Rear shell of a window-type current transformer, insulating a 660 V conductor from a ring coil. Datum: window centre on the seam; x across, y up, z rearward; mm.

- Pass bars 60 x 20 flat, 50 x 10 flat or upright, and 40 cable.
- House a coil, bore 70.5, outside 95.3, to z 16.3, plus 3.7 of cushion.
- Surface path, window to coil: 10. The front shell will follow this one.
- Grip half of two terminal plates, 11 x 14 x 2, tops at y 58.5, x ±21; side tongues span 14.4, 6 long in z. An M4 collar, 6 across, stands 1.5 out below each.
- Keep the wire clamp pad on each plate, 11 square, from turning with its screw.
- Cage half an M4 square nut, 7 x 3.2, top at y 60.1. It takes the screw of the terminal cover, which fits round the deck, 59.4 x 31.1 inside, with its rim at y 55.5.
- Four 4 mm rivets at x ±37, y ±42, gripping 5.3 to 5.6 through both shells.
- M5 clamp nut at y 31, z 27, pushed up with 200 N.
- Foot seats 10.6 x 4.2 at the mouth, 14 deep, at x ±20.5, y -51.8.
- Flammability V-0; 50,000 a year.

Insulation, V-0 and this many seats at 50,000 a year point to injection moulding, in PC-ABS V0. The shell draws along the window with 0.5° of draft. Terminal and nut seats open at the seam with flared mouths, so they need no slides; only the clamp screw's hole needs a side pin.

Walls are 2 mm and the shell is 22 mm deep: 16.3 for the coil, 3.7 for the cushion, 2 for the wall. The tunnel wall is 2.5 mm. A butt seam there would give only 2.5 mm of path, so a 1.05 mm sleeve runs 9 mm past the seam and makes it 11. A small lip laps the outer seam.

Four ribs round the tunnel, 69.6 mm from tip to tip, centre the coil. Rivet wells stop 2.7 mm from the seam, so two shells give a grip of 5.45. The clamp boss stands 10 mm out; 200 N at 5 mm puts about 9 MPa on its root.

The model, in FreeCAD:

```python
"""Rear half."""

import math
import FreeCAD as App
import Part
from FreeCAD import Vector

CASE_W, CASE_H, HALF_D = 101, 111, 22
CORNER_R, EDGE_R, MOUTH_R = 3, 1, 0.8
TOP = CASE_H / 2
WALL, THIN_WALL, RIB = 2, 1.5, 1.3
DRAFT, PLAY = 0.5, 0.1
INSIDE_D = HALF_D - WALL
ROOT_R = 0.6
LIP_T = 0.9
LIP_H = 1.2
LIP_DRAFT = 9
FLARE_L, FLARE_ANGLE = 1, 15  # lead-in of the pockets that open to the seam
TUNNEL_WALL = 2.5
SLEEVE_T = 1.05
SLEEVE_H = 9
SLEEVE_CHAMFER = 0.3
FLAT_SLOT, UPRIGHT_SLOT, CABLE_D = (61, 21), (11, 51), 45
STEP_W, STEP_H = 52, 2
BOSS_W, BOSS_H, BOSS_OUT, BOSS_Y = 11.8, 8, 10, 31
BOSS_POCKET, BOSS_POCKET_D, BOSS_HOLE = (8.3, 4.3), 9.7, 5.2
GUSSET_T, GUSSET_H = 2, 1.8
FOOT_PITCH, FOOT_SLOT, FOOT_Y = 41, (10.6, 4.2), -51.8
FOOT_DEPTH = 14
FIELD_DEPTH = 0.25
FIELD_R = 0.6
NAME_FIELD, NAME_Y = (41.8, 12), 45.5
TERMINAL_FIELD, TERMINAL_FIELD_X, TERMINAL_FIELD_Y = (6, 6), 27.2, 48.4
PRIMARY_FIELD, PRIMARY_Y = (21.6, 11.6), -41
RIVET_GRID, RIVET_WELL = (74, 84), 7.2
RIVET_HOLE = 4.2
RIVET_GRIP = 5.45
DECK_W, DECK_D, DECK_H = 58.4, 30.2, 3
BLOCK_W, BLOCK_H = 30, 6.6
KEEPER_W, KEEPER_D, KEEPER_H = 2.3, 14, 9  # keeps the pad square for as long as its screw is in the thread
TERMINAL_X = 21
BRASS_T = 2
BRASS_R = 0.8
PLATE_W, PLATE_D, TONGUE_SPAN, TONGUE_W, TONGUE_GRIP = 11, 14, 14.4, 6, 0.1
TAG_L = 8.7
TAG_SLOT = 7.5
CLEAR_D = 4.4
NUT_H = 3.2
NUT_POCKET = (7.3, 3.5)
ROOF_H = BLOCK_H - WALL
NUT_Y = TOP + ROOF_H - NUT_POCKET[1] / 2
SPIGOT_D, SPIGOT_H, SPIGOT_LEAD, SPIGOT_R = 69.6, 10.5, (1.2, 2.5), 0.5


def grown(size, by):
    return size[0] + 2 * by, size[1] + 2 * by


def pair(shape, pitch, y):
    """Two copies, side by side."""
    return [shape.translated(Vector(x, y, 0)) for x in (-pitch / 2, pitch / 2)]


def at_rivets(shape):
    pitch_x, pitch_y = RIVET_GRID
    return pair(shape, pitch_x, -pitch_y / 2) + pair(shape, pitch_x, pitch_y / 2)


def frustum(size, end_size, start, end):
    """A centred block that has one size at z = start and another at z = end."""
    x, y = size[0] / 2, size[1] / 2
    end_x, end_y = end_size[0] / 2, end_size[1] / 2
    block = Part.makeWedge(-x, 0, -y, -end_y, -end_x, x, abs(end - start), y, end_y, end_x)
    block = block.rotated(Vector(0, 0, 0), Vector(1, 0, 0), 90 if end > start else -90)
    return block.translated(Vector(0, 0, start))


def slab(size, start, end, angle=DRAFT):
    inset = abs(end - start) * math.tan(math.radians(angle))
    return frustum(size, grown(size, -inset), start, end)


def drafted(size, radius, start, end, angle=DRAFT):
    """A prism that has the outline's size at z = start and narrows toward z = end."""
    if not radius:
        return slab(size, start, end, angle)
    length = abs(end - start)
    inset = length * math.tan(math.radians(angle))
    end_size = grown(size, -inset)
    x, y = size[0] / 2 - radius, size[1] / 2 - radius
    across = frustum((size[0], 2 * y), (end_size[0], 2 * y), start, end)
    along = frustum((2 * x, size[1]), (2 * x, end_size[1]), start, end)

    low_r, high_r = (radius, radius - inset) if end > start else (radius - inset, radius)
    quarter = Part.makeCone(low_r, high_r, length, Vector(0, 0, min(start, end)), Vector(0, 0, 1), 90)
    corners = [quarter.rotated(Vector(0, 0, 0), Vector(0, 0, 1), 90 * i).translated(Vector(corner_x, corner_y, 0))
               for i, (corner_x, corner_y) in enumerate([(x, y), (-x, y), (-x, -y), (x, -y)])]
    return across.multiFuse([along] + corners).removeSplitter()


def peg(diameter, start, end, angle=DRAFT):
    length = abs(end - start)
    end_radius = diameter / 2 - length * math.tan(math.radians(angle))
    return Part.makeCone(diameter / 2, end_radius, length, Vector(0, 0, start), Vector(0, 0, end - start))


def pocket(size, depth):
    """A pocket that has its size at the floor and a flared mouth at the seam."""
    room = slab(size, depth, 0, -DRAFT)
    return room.fuse(slab(size, FLARE_L, 0, -FLARE_ANGLE)).removeSplitter()


def case_outline(inset=0):
    return grown((CASE_W, CASE_H), -inset), CORNER_R - inset


def window(grow, start, end, angle=DRAFT):
    cable = peg(CABLE_D + 2 * grow, start, end, angle)
    flat = drafted(grown(FLAT_SLOT, grow), grow, start, end, angle)
    upright = drafted(grown(UPRIGHT_SLOT, grow), grow, start, end, angle)
    step = drafted(grown((STEP_W, 2 * STEP_H), grow), grow, start, end, angle)
    step = step.translated(Vector(0, -FLAT_SLOT[1] / 2, 0))
    return cable.multiFuse([flat, upright, step]).removeSplitter()


def deck(inset, height):
    shelf = slab((DECK_W - 2 * inset, BLOCK_H + DECK_H - inset), 0, height)
    shelf = shelf.translated(Vector(0, TOP + (DECK_H - inset - BLOCK_H) / 2, 0))
    block = slab(grown((BLOCK_W, 2 * BLOCK_H), -inset), 0, height)
    block = block.translated(Vector(0, TOP, 0))
    return shelf.fuse(block).removeSplitter()


def lip():
    """The coil's side of the outer wall, which laps the seam."""
    band = drafted(*case_outline(WALL - LIP_T), 0, -LIP_H, LIP_DRAFT)
    inside = drafted(*case_outline(WALL), 0, -LIP_H, -LIP_DRAFT)
    gap = slab((DECK_W, 2 * BLOCK_H), 0, -LIP_H, -LIP_DRAFT).translated(Vector(0, TOP, 0))
    return band.cut([inside, gap])


def clamp_boss():
    x, y = BOSS_W / 2, BOSS_H / 2
    lean = BOSS_OUT * math.tan(math.radians(DRAFT))
    boss = Part.makeWedge(-x, 0, -y - GUSSET_H, -y, -x + lean, x, BOSS_OUT, y, y - lean, x - lean)
    boss = boss.rotated(Vector(0, 0, 0), Vector(1, 0, 0), 90)
    between_gussets = slab((BOSS_W - 2 * GUSSET_T, BOSS_H), BOSS_OUT, 0).translated(Vector(0, BOSS_H - PLAY, 0))
    boss = boss.cut(between_gussets)
    boss = boss.cut(slab(BOSS_POCKET, BOSS_OUT, BOSS_OUT - BOSS_POCKET_D))
    return boss.cut(Part.makeCylinder(BOSS_HOLE / 2, 2 * BOSS_H, Vector(0, -BOSS_H, BOSS_OUT / 2), Vector(0, 1, 0)))


def field(size):
    corner = Vector(-size[0] / 2, -size[1] / 2, HALF_D - FIELD_DEPTH)
    block = Part.makeBox(size[0], size[1], FIELD_DEPTH, corner)
    return block.makeFillet(FIELD_R, [edge for edge in block.Edges if edge.BoundBox.ZLength > FIELD_DEPTH / 2])


def inner_wire(face):
    return min(face.Wires, key=lambda wire: wire.BoundBox.DiagonalLength)


def half_outside():
    """A case half before it is hollowed."""
    half = drafted(*case_outline(), 0, HALF_D).cut(window(0, 0, HALF_D, -DRAFT))
    top = max(half.Faces, key=lambda face: face.CenterOfMass.z)
    half = half.makeFillet(EDGE_R, top.OuterWire.Edges)
    top = max(half.Faces, key=lambda face: face.CenterOfMass.z)
    half = half.makeFillet(MOUTH_R, inner_wire(top).Edges)

    keepers = pair(slab((KEEPER_W, KEEPER_H), 0, KEEPER_D / 2), DECK_W - KEEPER_W, TOP + KEEPER_H / 2)
    boss = clamp_boss().translated(Vector(0, BOSS_Y, HALF_D))
    half = half.multiFuse([deck(0, DECK_D / 2)] + keepers + [boss]).removeSplitter()

    half = half.cut(pair(slab(FOOT_SLOT, HALF_D, HALF_D - FOOT_DEPTH), FOOT_PITCH, FOOT_Y))
    half = half.cut(at_rivets(peg(RIVET_WELL, HALF_D, RIVET_GRIP / 2)))
    fields = [
        field(NAME_FIELD).translated(Vector(0, NAME_Y, 0)),
        field(PRIMARY_FIELD).translated(Vector(0, PRIMARY_Y, 0)),
    ] + pair(field(TERMINAL_FIELD), 2 * TERMINAL_FIELD_X, TERMINAL_FIELD_Y)
    return half.cut(fields)


def nut_cage():
    return slab(grown(NUT_POCKET, THIN_WALL), 0, HALF_D, -DRAFT).cut(slab(NUT_POCKET, 0, HALF_D))


def centring_rib():
    """A rib right across the tunnel, whose ends are sloped and rounded to spare the coil's tape."""
    lean = math.radians(DRAFT)
    tip_z = INSIDE_D - SPIGOT_H
    tip_x = SPIGOT_D / 2 - SPIGOT_H * math.tan(lean)
    side = [
        (tip_x - SPIGOT_LEAD[0], tip_z),
        (tip_x + SPIGOT_LEAD[1] * math.sin(lean), tip_z + SPIGOT_LEAD[1] * math.cos(lean)),
        (SPIGOT_D / 2, INSIDE_D),
    ]
    points = [Vector(x, -THIN_WALL, z) for x, z in side] + [Vector(-x, -THIN_WALL, z) for x, z in reversed(side)]
    profile = Part.Face(Part.makePolygon(points + points[:1])).extrude(Vector(0, 2 * THIN_WALL, 0))
    rib = slab((2 * SPIGOT_D, THIN_WALL), INSIDE_D, tip_z).common(profile)
    return rib.makeFillet(SPIGOT_R, [edge for edge in rib.Edges if edge.BoundBox.ZLength > 0.01])


def half_hollow():
    """The room for the coil and under the deck, less all that stands in it."""
    room = drafted(*case_outline(WALL), 0, INSIDE_D)
    room = room.fuse(deck(WALL, DECK_D / 2 - WALL)).removeSplitter()
    room = room.cut(window(TUNNEL_WALL, 0, INSIDE_D, -DRAFT))  # tunnel
    room = room.cut(at_rivets(peg(RIVET_WELL + 2 * THIN_WALL, HALF_D, 0)))  # rivet posts
    room = room.makeFillet(ROOT_R, [edge for edge in room.Edges if edge.BoundBox.ZMin > INSIDE_D - 0.01])

    # sleeves round the foot slots
    foot_sleeve = slab(grown(FOOT_SLOT, THIN_WALL), HALF_D, HALF_D - FOOT_DEPTH - THIN_WALL)
    room = room.cut(pair(foot_sleeve, FOOT_PITCH, FOOT_Y))
    room = room.cut(nut_cage().translated(Vector(0, NUT_Y, 0)))
    # floors under the terminals
    floor = slab((2 * (TERMINAL_X + WALL) - BLOCK_W, 2 * (BRASS_T + RIB)), 0, DECK_D / 2, -DRAFT)
    room = room.cut(pair(floor, 2 * TERMINAL_X, TOP + DECK_H))
    rib = centring_rib()
    room = room.cut(rib)
    return room.cut(rib.rotated(Vector(0, 0, 0), Vector(0, 0, 1), 90))


def half_shell():
    half = half_outside().cut(half_hollow())
    half = half.cut(at_rivets(Part.makeCylinder(RIVET_HOLE / 2, HALF_D, Vector(0, 0, -HALF_D / 2))))

    # the cover's nut has a rib to stop it and a flared way in
    stop = slab((RIB, NUT_H + WALL), NUT_POCKET[0] / 2, DECK_D / 2 - WALL, -DRAFT)
    half = half.fuse(stop.translated(Vector(0, NUT_Y, 0))).removeSplitter()
    half = half.cut(pocket(NUT_POCKET, NUT_POCKET[0] / 2).translated(Vector(0, NUT_Y, 0)))

    # seats for plate, collar and tongues
    seat_y = TOP + DECK_H
    half = half.cut(pair(pocket((PLATE_W + PLAY, 2 * BRASS_T), PLATE_D / 2 + PLAY), 2 * TERMINAL_X, seat_y))
    half = half.cut(pair(pocket((TAG_SLOT, TAG_L), TAG_SLOT / 2), 2 * TERMINAL_X, seat_y))
    # runs on past the radii at the tongues' roots
    tongues = pocket(grown((TONGUE_SPAN, BRASS_T), -TONGUE_GRIP / 2), TONGUE_W / 2 + BRASS_R)
    half = half.cut(pair(tongues, 2 * TERMINAL_X, seat_y - BRASS_T / 2))

    return half.cut(Part.makeCylinder(CLEAR_D / 2, 3 * BLOCK_H, Vector(0, TOP - BLOCK_H, 0), Vector(0, 1, 0)))


def sleeve():
    """The coil's side of the tunnel wall, which laps the seam all round."""
    tube = window(TUNNEL_WALL, 0, -SLEEVE_H)
    tube = tube.cut(window(TUNNEL_WALL - SLEEVE_T, 0, -SLEEVE_H, -DRAFT))
    end = min(tube.Faces, key=lambda face: face.CenterOfMass.z)
    return tube.makeChamfer(SLEEVE_CHAMFER, inner_wire(end).Edges)


half = half_shell()  # the front shell's face will repeat this one
half = half.fuse(lip())
half = half.fuse(sleeve())

result = half.removeSplitter()
Part.show(result)
```
